Design the fixed base of a welding robot, 600 a year. Datum: turning axis at floor level; x rearward, z up, mm.

- Floor: four M16 bolts on a 300 square.
- Reducer carrier, facing down at z = 224: 135 across, eight M12 threads on a 96 circle, an 8 dowel at radius 53. An 8 grease hose leaves its middle and must come out at the side.
- The turning turret's rim passes at z = 230. Its stop pin hangs outside the drum to z = 195, and the pin's buffer sweeps from radius 162 to 194. At zero, a 6 pin drops through the rim into the base at x = 149, y = 0.
- Harnesses of 20, 18, 16 and 13 enter from behind, and must follow ±165° of turning round the carrier.
- Connector box behind, sealing on x = 166: four M5 at y = ±64, z = 42 and 145, and one for the earth lead at y = -4, z = 138. Harness rail: two M5 at y = ±63, z = 86; under it a grommet, 110 wide, 78 high and 10 thick, lies flush.
- Stop block on x = 160, z = 203: two M8 at y = ±14, a 12 dowel between. A crash pushes it sideways with 19 kN.

Peak loads are 1,300 N m about the axis, 1,500 N m tilting and 1.4 kN down.

The harnesses need room to roll, so the carrier stands on a central pedestal inside a drum. The ring between them is about 71 mm wide, and a 104 × 72 mm tunnel leads into it from the back.

Grey iron suits a part that stands still, and sand casting forms drum, pedestal and tunnel in one piece. The pedestal is 156 mm across at its foot and about 138 mm inside, so 1,500 N m gives about 11 MPa there. It stands on a 22 mm floor, and the drum's wall is 8 mm.

The carrier centres in a 4 mm deep recess over a 22 mm plate, spot-faced to 20 mm under the screws and screwed from below through the hollow pedestal. The drain hose uses the same hollow and leaves by a groove under the foot.

Four 20 mm pads make a foot 340 mm wide and 336 mm long, since milling the back face trims the rear two. The stop's dowel hole takes the crash load, so its two screws only clamp. Faces that mate have 3 mm of stock and are milled.

The model, in CadQuery:

```python
"""Base."""

import math
import cadquery as cq

STOCK = 3  # on cast faces that are machined
DRAFT_OVER = 9  # how high the cast metal may stand above a milled face
PITCH = {5: 0.8, 8: 1.25}
TAP_DRILL = {5: 4.2, 8: 6.8}
CLEAR = {12: 13.5}
DOWEL, DOWEL_LENGTH = 8, {12: 28}  # ISO 2338: that of the carriers; lengths by diameter
ZERO_PIN = 6
PLUG = 10  # thread of the grease ports
IRON_TIGHT = 0.02
OUT_D, OUT_PCD, OUT_COUNT = 135, 96, 8  # output of the main gear; J1 is the turning axis


def tapped(size, depth):
    """Sizes for cboreHole: the thread, and the tap drill that runs deeper."""
    return TAP_DRILL[size], size, depth, depth + 3 * PITCH[size]


def reamed(d, depth):
    """Sizes for cboreHole: the fit, and the drill that runs deeper."""
    return round(d - 0.2, 1), d, depth, depth + 2


def outline(corners, z):
    """A closed wire at height z, through corners (x, y, radius)."""
    points, bends = [cq.Vector(x, y, z) for x, y, r in corners], []
    for k, (x, y, r) in enumerate(corners):
        p = points[k]
        if r:
            a, b = (points[k - 1] - p).normalized(), (points[(k + 1) % len(points)] - p).normalized()
            half = a.getAngle(b) / 2
            middle = p + (a + b).normalized() * (r / math.sin(half) - r)
            bends.append((p + a * (r / math.tan(half)), middle, p + b * (r / math.tan(half))))
        else:
            bends.append((p,))
    edges = []
    for bend, following in zip(bends, bends[1:] + bends[:1]):
        if len(bend) > 1:
            edges.append(cq.Edge.makeThreePointArc(*bend))
        edges.append(cq.Edge.makeLine(bend[-1], following[0]))
    return cq.Wire.assembleEdges(edges)


def rectangle(x0, x1, y0, y1, r):
    return [(x0, y0, r), (x1, y0, r), (x1, y1, r), (x0, y1, r)]


def inset(corners, by):
    """The corners of an anticlockwise convex outline, moved inward."""
    points, moved = [cq.Vector(x, y, 0) for x, y, r in corners], []
    for k, (x, y, r) in enumerate(corners):
        a, b = (points[k] - points[k - 1]).normalized(), (points[(k + 1) % len(points)] - points[k]).normalized()
        p = points[k] + cq.Vector(-a.y - b.y, a.x + b.x, 0) * (by / (1 + a.dot(b)))
        moved.append((p.x, p.y, r - by if r else 0))
    return moved


def drafted(corners, height, draft):
    """A prism that is widest at z = 0, the parting, and narrows from there."""
    top = inset(corners, height * math.tan(math.radians(draft)))
    return cq.Workplane(obj=cq.Solid.makeLoft([outline(corners, 0), outline(top, height)], True))


def inside_corners(part):
    solid, found = part.solids().val(), []
    for edge in solid.Edges():
        middle = edge.positionAt(0.5)
        normals = [face.normalAt(middle) for face in edge.ancestors(solid, "Face").Faces()]
        if len(normals) < 2:
            continue
        a, b = normals[:2]
        if math.degrees(a.getAngle(b)) > 15 and solid.isInside(middle + (a - b).normalized() * 0.2):
            found.append(edge)
    return found


DRUM_D, DRUM_HEIGHT, BASE_WALL, BASE_FLOOR = 306, 228, 8, 22
FOOT, FOOT_HOLES, FOOT_HOLE, EYE_HOLES, PAD, PAD_HEIGHT = 340, 300, 18, 260, 60, 20  # the foot, with four M10 for eye bolts to lift the robot by
NOSE_X, NOSE_WIDTH, NOSE_TOP = 166, 176, 162
TUNNEL_WIDTH, TUNNEL_LOW, TUNNEL_HIGH = 104, 50, 122  # from the connector box to the ring chamber
TUNNEL_Z = (TUNNEL_LOW + TUNNEL_HIGH) / 2
GROMMET, GROMMET_SHOULDER = 10, 3  # it lies in a milled recess at the tunnel's mouth, under the clip rail
RAIL_SCREWS = [(side * 63, TUNNEL_Z) for side in (-1, 1)]
PEDESTAL_D, PEDESTAL_PLATE = 152, 20
J1_OUTPUT = DRUM_HEIGHT - 4
STOP_PAD_X = 160
STOP_Z = 203
STOP_WIDTH = 44
STOP_HEIGHT = 34
BOX_POSTS = [(y, z) for y in (-64, 64) for z in (42, 145)]
STOP_DOWEL = 12  # the dowel takes the blow
STOP_SCREWS = [(side * 14, 0) for side in (-1, 1)]
EARTH_AT = (-4, 138)
NOSE_DRAFT, RIM_R, HOSE_GROOVE = 1.05, 149, 10
STRAP_AT, STRAP_SEAT = (141, 4.5 - NOSE_WIDTH / 2, 140), 14.3  # the screw for the cell's earth strap, on a bare spot face

# As cast, with its stock; the mould parts under the foot.
flare = 8.5
part = (
    cq.Workplane("XZ")
    .polyline([(0, -STOCK), ((DRUM_D + flare) / 2, -STOCK), (DRUM_D / 2, DRUM_HEIGHT + STOCK), (0, DRUM_HEIGHT + STOCK)])
    .close()
    .revolve(360, (0, 0, 0), (0, 1, 0))
)
edge, neck, root = FOOT / 2, FOOT / 2 - PAD, FOOT / 2 - PAD - 50
foot = drafted(
    [(edge, edge, 16), (neck, edge, 16), (root, neck, 0), (neck, root, 0), (edge, neck, 16)], PAD_HEIGHT + STOCK, 3
).translate((0, 0, -STOCK))
for turn in range(0, 360, 90):
    part = part.union(foot.rotate((0, 0, 0), (0, 0, 1), turn))
nose = drafted(rectangle(60, NOSE_X + STOCK + 2.5, -NOSE_WIDTH / 2, NOSE_WIDTH / 2, 6), NOSE_TOP + STOCK, NOSE_DRAFT)
part = part.union(nose.translate((0, 0, -STOCK)))
stop = drafted(
    rectangle(130, STOP_PAD_X + STOCK + 1, -STOP_WIDTH / 2 - 8, STOP_WIDTH / 2 + 8, 5), STOP_Z + 30 - NOSE_TOP, NOSE_DRAFT
)
part = part.union(stop.translate((0, 0, NOSE_TOP - 10)))
part = part.newObject(inside_corners(part)).fillet(6)

# The ring chamber in which the harness rolls, its tunnel, and the pedestal's hollow
wall, top = DRUM_D - 2 * BASE_WALL, DRUM_HEIGHT + STOCK
chamber = (
    cq.Workplane("XZ")
    .polyline([
        (PEDESTAL_D / 2 + 2, BASE_FLOOR),
        (wall / 2 + 4, BASE_FLOOR),
        (wall / 2, top),
        (wall / 2 - 2, top + 30),
        (PEDESTAL_D / 2, top + 30),
        (PEDESTAL_D / 2 - 2, top),
    ])
    .close()
    .revolve(360, (0, 0, 0), (0, 1, 0))
    .edges("<Z")
    .fillet(10)
)
stop_back_low, stop_back_high = NOSE_TOP - 12, STOP_Z + 40
stop_back = (
    cq.Workplane("YZ", origin=(wall / 2 - 6, 0, (stop_back_low + stop_back_high) / 2))
    .rect(STOP_WIDTH + 8, stop_back_high - stop_back_low)
    .extrude(wall / 2 + 6)
    .edges("|X")
    .fillet(4)
)
tunnel = (
    cq.Workplane("YZ", origin=(110, 0, TUNNEL_Z))
    .rect(TUNNEL_WIDTH, TUNNEL_HIGH - TUNNEL_LOW)
    .extrude(NOSE_X + 12 - 110)
    .edges("|X")
    .fillet(12)
)
hollow, roof = PEDESTAL_D - 2 * BASE_WALL - 8, J1_OUTPUT - PEDESTAL_PLATE - 2
pedestal_hollow = (
    cq.Workplane("XZ")
    .polyline([(0, -80), (hollow / 2 + 2, -80), (hollow / 2 + 6, -STOCK), (hollow / 2, roof), (0, roof)])
    .close()
    .revolve(360, (0, 0, 0), (0, 1, 0))
    .edges(">Z")
    .fillet(4)
)
part = part.cut(chamber.cut(stop_back)).cut(tunnel).cut(pedestal_hollow)

# Milled faces
part = part.cut(cq.Workplane("XY").rect(FOOT + 10, FOOT + 10).extrude(-DRAFT_OVER))
part = part.cut(cq.Workplane("XY", origin=(0, 0, DRUM_HEIGHT)).rect(DRUM_D + 16, DRUM_D + 6).extrude(DRAFT_OVER))
part = part.cut(
    cq.Workplane("YZ", origin=(NOSE_X, 0, NOSE_TOP / 2)).rect(FOOT + 10, NOSE_TOP + 10).extrude(DRAFT_OVER)
)
part = part.cut(
    cq.Workplane("YZ", origin=(STOP_PAD_X, 0, STOP_Z))
    .rect(STOP_WIDTH + 30, STOP_HEIGHT + 16)
    .extrude(DRAFT_OVER)
    .edges("|X")
    .fillet(10)
)
part = part.cut(
    cq.Workplane("YZ", origin=(NOSE_X - GROMMET, 0, TUNNEL_Z))
    .rect(TUNNEL_WIDTH + 2 * GROMMET_SHOULDER, TUNNEL_HIGH - TUNNEL_LOW + 2 * GROMMET_SHOULDER)
    .extrude(GROMMET)
    .edges("|X")
    .fillet(12 + GROMMET_SHOULDER)
)
# the drain's hose leaves by a groove under the foot
part = part.cut(cq.Workplane("XY", origin=(0, 110, 0)).rect(14, 124).extrude(HOSE_GROOVE).edges("|Z").fillet(6))

# Seat of the main gear's output, with a lead of 0.5
part = part.cut(
    cq.Workplane("XZ")
    .polyline([
        (0, J1_OUTPUT),
        (OUT_D / 2, J1_OUTPUT),
        (OUT_D / 2, DRUM_HEIGHT - 0.5),
        (OUT_D / 2 + 0.5, DRUM_HEIGHT),
        (0, DRUM_HEIGHT),
    ])
    .close()
    .revolve(360, (0, 0, 0), (0, 1, 0))
)

# Carrier screws and drain, spot faced from inside the pedestal
under_plate = cq.Workplane(cq.Plane((0, 0, J1_OUTPUT - PEDESTAL_PLATE - 6), (1, 0, 0), (0, 0, -1)))
part = (
    part.copyWorkplane(under_plate)
    .polarArray(OUT_PCD / 2, 180 / OUT_COUNT, 360, OUT_COUNT)
    .cboreHole(CLEAR[12], 22, 6, PEDESTAL_PLATE + 9 + 6)
    .pushPoints([(0, 0)])
    .cboreHole(PLUG, 22, 6, PEDESTAL_PLATE + 6)
)

# Dowel of the carrier and zero pin
part = (
    part.copyWorkplane(cq.Workplane("XY", origin=(0, 0, J1_OUTPUT)))
    .pushPoints([((OUT_PCD + 10) / 2, 0)])
    .hole(DOWEL - IRON_TIGHT, PEDESTAL_PLATE + 3)
)
part = (
    part.copyWorkplane(cq.Workplane("XY", origin=(0, 0, DRUM_HEIGHT)))
    .pushPoints([(RIM_R, 0)])
    .cboreHole(*reamed(ZERO_PIN, 8))
)

# Foot holes and eye bolts
part = (
    part.copyWorkplane(cq.Workplane("XY", origin=(0, 0, PAD_HEIGHT + 1)))
    .rarray(FOOT_HOLES, FOOT_HOLES, 2, 2)
    .hole(FOOT_HOLE, PAD_HEIGHT + 1)
    .rarray(EYE_HOLES, FOOT_HOLES, 2, 2)
    .hole(10, PAD_HEIGHT + 1)
)

# Connector box, earth and clip rail
part = (
    part.copyWorkplane(cq.Workplane("YZ", origin=(NOSE_X, 0, 0)))
    .pushPoints([*BOX_POSTS, EARTH_AT, *RAIL_SCREWS])
    .cboreHole(*tapped(5, 11))
)

# Stop
part = (
    part.copyWorkplane(cq.Workplane("YZ", origin=(STOP_PAD_X, 0, STOP_Z)))
    .pushPoints(STOP_SCREWS)
    .cboreHole(*tapped(8, 13))
    .pushPoints([(0, 0)])
    .cboreHole(*reamed(STOP_DOWEL - IRON_TIGHT, DOWEL_LENGTH[STOP_DOWEL] / 2))
)

# Earth strap
strap = cq.Workplane("XZ", origin=STRAP_AT)
part = part.copyWorkplane(strap.workplane(offset=4)).pushPoints([(0, 0)]).hole(STRAP_SEAT, 4)
part = part.copyWorkplane(strap).pushPoints([(0, 0)]).cboreHole(*tapped(5, 10))

result = part
```
